- Lets an infrared receiver and two status lamps look out of a window robot's underside, through the pane, to a user behind it.
- Fits a rebate in the base, 10.2 x 42.2 mm and 1.2 mm deep, with 0.9 mm corners. Datum: the rebate's centre, x across, y along.
- A 7 mm screw well, centred at x = -3.5, y = 0, cuts into the rebate and must stay open for a screwdriver.
- Eyes through the rebate's floor, all at x = 0: 6 mm at y = 9.5 (receiver), 4 mm at y = -8.5 (blue lamp), 3.5 mm at y = -15.5 (red lamp).
- The glass is 14 mm away.
- Water and cleaning spray must not get in at the eyes.
- Yearly need: 60,000.

One strip covers all three eyes, so there is one joint to bond against spray rather than three. Polycarbonate passes both the lamps' light and infrared, and a frosted tint hides the board behind it.

The strip is 10 x 42 mm, with 0.1 mm of play a side in the rebate, and 1.2 mm thick, so it lies flush with the base. A round bite of 3.6 mm radius keeps its edge 0.1 mm behind the screw well's wall, out of the screwdriver's way.

Over each eye stands a low lens, a flat-topped cone 0.5 mm high with the eye's own diameter at its foot. The lenses come from the mould's cavity at no extra cost. They face the glass, where there is ample room, so the inner face stays flat for bonding.

The model, in CadQuery:

```python
"""Under window.

The origin is on the robot's centre line, so the rebate's centre, the brief's datum, lies at x = 57.5, y = 0.
z = 0 is the strip's outer face, flush with the base's underside; z runs into the robot, away from the glass.
"""

import math
import cadquery as cq

WELL_D = 7
WELLS = [(-54, 0), (54, 0)] + [(x, y) for x in (-41, 41) for y in (-113, 113)]
STRIP_X, STRIP, STRIP_T = 57.5, (10, 42), 1.2
STRIP_EYES = [(9.5, 6), (-8.5, 4), (-15.5, 3.5)]  # y and diameter: receiver, blue lamp, red lamp


def lean(height, angle):
    return abs(height) * math.tan(math.radians(angle))


well = cq.Workplane("XY").pushPoints([WELLS[1]]).circle(WELL_D / 2 + 0.1).extrude(STRIP_T)

window = (
    cq.Workplane("XY")
    .center(STRIP_X, 0)
    .rect(*STRIP)
    .extrude(STRIP_T)
    .edges("|Z")
    .fillet(0.8)
    .cut(well)
)

# a low lens over each eye
for y, d in STRIP_EYES:
    lens = cq.Solid.makeCone(
        d / 2, d / 2 - lean(0.5, 60), 0.5, cq.Vector(STRIP_X, y, 0), cq.Vector(0, 0, -1)
    )
    window = window.union(cq.Workplane(obj=lens))

result = window
```
